An orange shroud for the shoulder joint of a diving robot. It guards the joint and its bracket from knocks and closes the gap to the turning arm. Axes: z along the joint, 0 at its output face and positive outward; x toward its foot.

- Case: 90 mm across, z −77 to −1.5; foot 64 mm wide, out to x 46
- Boss on the case's front: 65 mm across at its root, 63 mm at its top at z −0.5
- Bracket behind the foot: 64 mm wide, out to x 60
- Frame plate at z −77.5
- Two cable fittings, 14.4 mm wide, on the +y side at x ±11, z −65.5; they are in place first
- M3 threads in the case at y 32, x 39, z −53 and −20
- M3 threads in the bracket's back at y ±25, z −72
- Arm tube, 58 mm across, turns from z 4.5 outward
- Floods freely; 20 a year

At 20 a year this shape suits powder-printed PA12, painted orange. It is printed with its axis upright, so that it comes out round.

The inside follows case and bracket with a 0.3 mm gap. Two 15 mm slots on the +y side are open to the rear, so the sleeve slides on from the output end over the fittings.

Water stands on both sides, so the wall between the rims needs only 1.7 mm. Eight 3 mm ribs and two thick rims take the knocks. The rear rim is 10 mm wide, which gives the two screws into the bracket a full seat.

In front, a 3.5 mm wall and a cone reach 18 mm past the output face. The cone's 59.5 mm bore clears the turning tube by 0.75 mm all round, and eight gussets brace it.

The part in CadQuery (millimetres):

```python
"""Shoulder sleeve left. Here z = 0 lies 39 mm behind the joint's output face: the brief's z is this z less 39."""

import cadquery as cq

PRINT_GAP = 0.3
CLEARANCE = {2.5: 2.9, 3: 3.4, 4: 4.5, 5: 5.5, 6: 6.6, 8: 9}
CAP_HEAD = {2.5: 4.5, 3: 5.5, 4: 7, 5: 8.5, 6: 10, 8: 13}
FRONT_D = 90
FOOT_X = 46
FOOT_W = 64
Z_OUTPUT = 39
Z_CAP = 37.5
GLAND_BOSS_D = 63
PORT_X = 11
PORT_Z = -26.5
PORT_SEAT_D = 15
SLEEVE_SCREWS = [(39, -14), (39, 19)]
FOOT_BLEND = 11
SLEEVE_D, SLEEVE_FLOOR_D, SLEEVE_W = 106, 94, 82
RIB_T, RIB_STEP, RIBS, CHANNEL_W, CHANNEL_L = 3, 30, 8, 6, 36
Z_SLEEVE = (-37.5, 37.5)
LINK_D = 58
BRACKET_T, SHOULDER_FLAT, SHOULDER_END, CONE_END, RIM_SCREWS = 14, 70, 42, 57, [(-25, -33), (25, -33)]

PORTS = [(PORT_X, PORT_Z), (-PORT_X, PORT_Z)]
BRACKET_BACK = FOOT_X + BRACKET_T


def keyhole(d, width, end, z0, z1, blend=0):
    """A disc with a tab toward +x; blend rounds the corners between them."""
    plane = cq.Workplane("XY", origin=(0, 0, z0))
    tab = plane.rect(end, width, centered=(False, True)).extrude(z1 - z0)
    body = plane.circle(d / 2).extrude(z1 - z0).union(tab)
    if blend:
        body = body.edges("|Z").filter(lambda e: 1 < e.Center().x < end - 1 and abs(e.Center().y) > 1).fillet(blend)
    return body


# The ribbed sleeve, from its rear face to SHOULDER_END
rear, end = Z_SLEEVE[0], SHOULDER_END
length = end - rear
thin, thick, bay = 10, 17, 22
floor_w = FOOT_W + 6
sunk_to = max(BRACKET_BACK + 2.5, SHOULDER_FLAT - 9)

piece = (
    keyhole(SLEEVE_FLOOR_D, floor_w, sunk_to, rear, end)
    .union(keyhole(SLEEVE_D, SLEEVE_W, SHOULDER_FLAT, rear, rear + thin))
    .union(keyhole(SLEEVE_D, SLEEVE_W, SHOULDER_FLAT, end - thick, end))
)

ribs = (
    cq.Workplane("XY", origin=(0, 0, rear))
    .polarArray(SLEEVE_FLOOR_D / 2 - 1, 180 - RIB_STEP * (RIBS - 1) / 2, RIB_STEP, RIBS, fill=False)
    .rect((SLEEVE_D - SLEEVE_FLOOR_D) / 2 + 0.5, RIB_T, centered=(False, True))
    .extrude(length)
)
bays = (
    cq.Workplane("XY", origin=(sunk_to, 0, rear))
    .rarray(1, 26, 1, 3)
    .rect(10, bay, centered=(False, True))
    .extrude(length)
)
foot_ribs = (
    cq.Workplane("XY", origin=(SHOULDER_FLAT - 15, 0, rear))
    .rect(13.5, SLEEVE_W - 3, centered=(False, True))
    .extrude(length)
    .cut(bays)
)
piece = piece.union(ribs).union(foot_ribs)

# a short channel in every second bay
channel_walls = (
    cq.Workplane("XY", origin=(0, 0, rear))
    .polarArray(SLEEVE_FLOOR_D / 2 - 1, 180 - RIB_STEP, 2 * RIB_STEP, 2, fill=False)
    .rect(5, CHANNEL_W + 2 * RIB_T, centered=(False, True))
    .extrude(CHANNEL_L + RIB_T)
)
channels = (
    cq.Workplane("XY", origin=(0, 0, rear + thin))
    .polarArray(SLEEVE_FLOOR_D / 2 + 0.2, 180 - RIB_STEP, 2 * RIB_STEP, 2, fill=False)
    .rect(5, CHANNEL_W, centered=(False, True))
    .extrude(CHANNEL_L - thin)
)
piece = piece.union(channel_walls).cut(channels)

# pads round the ports
pads = (
    cq.Workplane("XY", origin=(0, 0, rear))
    .circle(SLEEVE_D / 2 - 3)
    .extrude(22)
    .intersect(
        cq.Workplane("XY", origin=(0, 0, rear)).rect(2 * PORT_X + PORT_SEAT_D - 2, SLEEVE_D).extrude(22)
    )
)
piece = piece.union(pads).cut(
    keyhole(FRONT_D + 2 * PRINT_GAP, FOOT_W + 2 * PRINT_GAP, BRACKET_BACK + PRINT_GAP, rear, end, FOOT_BLEND)
)

# open to the rear, so that it slides on over the penetrators
port_slots = (
    cq.Workplane("XZ")
    .pushPoints([(x, z - 10) for x, z in PORTS])
    .slot2D(20 + PORT_SEAT_D, PORT_SEAT_D, 90)
    .extrude(-SLEEVE_D)
)
piece = piece.cut(port_slots)

# screws into the sides of the foot
foot_side = cq.Workplane("XZ", origin=(0, FOOT_W / 2, 0)).pushPoints(SLEEVE_SCREWS)
piece = piece.union(foot_side.circle(4).extrude(-1)).cut(
    foot_side.circle(CLEARANCE[3] / 2).extrude(-(SLEEVE_W - FOOT_W) / 2)
)

# The front wall and the cone round the link
piece = piece.union(
    keyhole(SLEEVE_FLOOR_D - 1, FOOT_W + 4, SHOULDER_FLAT - 4, Z_OUTPUT - 0.5, SHOULDER_END)
)
cone_foot = cq.Vector(LINK_D / 2 + 8, SHOULDER_END)
cone_rim = cq.Vector(LINK_D / 2 + 4, CONE_END)
chamfer_foot = cone_rim + (cone_foot - cone_rim).normalized()
cone = (
    cq.Workplane("XZ")
    .polyline(
        [
            (0, SHOULDER_END),
            (cone_foot.x, cone_foot.y),
            (chamfer_foot.x, chamfer_foot.y),
            (cone_rim.x - 1, CONE_END),
            (0, CONE_END),
        ]
    )
    .close()
    .revolve(360, (0, 0, 0), (0, 1, 0))
)
piece = piece.union(cone)

gusset = (
    cq.Workplane("XZ")
    .polyline(
        [
            (LINK_D / 2, SHOULDER_END),
            (SLEEVE_D / 2 - 4, SHOULDER_END),
            (LINK_D / 2 + 4, CONE_END - 1),
            (LINK_D / 2, CONE_END - 1),
        ]
    )
    .close()
    .extrude(RIB_T / 2, both=True)
)
for k in range(8):
    piece = piece.union(gusset.rotate((0, 0, 0), (0, 0, 1), 22.5 + 45 * k))

bore = cq.Workplane("XY", origin=(0, 0, Z_CAP))
piece = piece.cut(bore.circle((LINK_D + 1.5) / 2).extrude(CONE_END - Z_CAP)).cut(
    bore.circle((GLAND_BOSS_D + 3) / 2).extrude(Z_OUTPUT - Z_CAP)
)

# screws into the bracket
rim_seats = cq.Workplane("YZ", origin=(BRACKET_BACK, 0, 0)).pushPoints(RIM_SCREWS).circle(3.5).extrude(1)
rim_depth = SHOULDER_FLAT - BRACKET_BACK
piece = (
    piece.union(rim_seats)
    .copyWorkplane(cq.Workplane("YZ", origin=(SHOULDER_FLAT, 0, 0)))
    .pushPoints(RIM_SCREWS)
    .cboreHole(CLEARANCE[3], CAP_HEAD[3] + 0.5, rim_depth - 6, depth=rim_depth)
)

result = piece
```
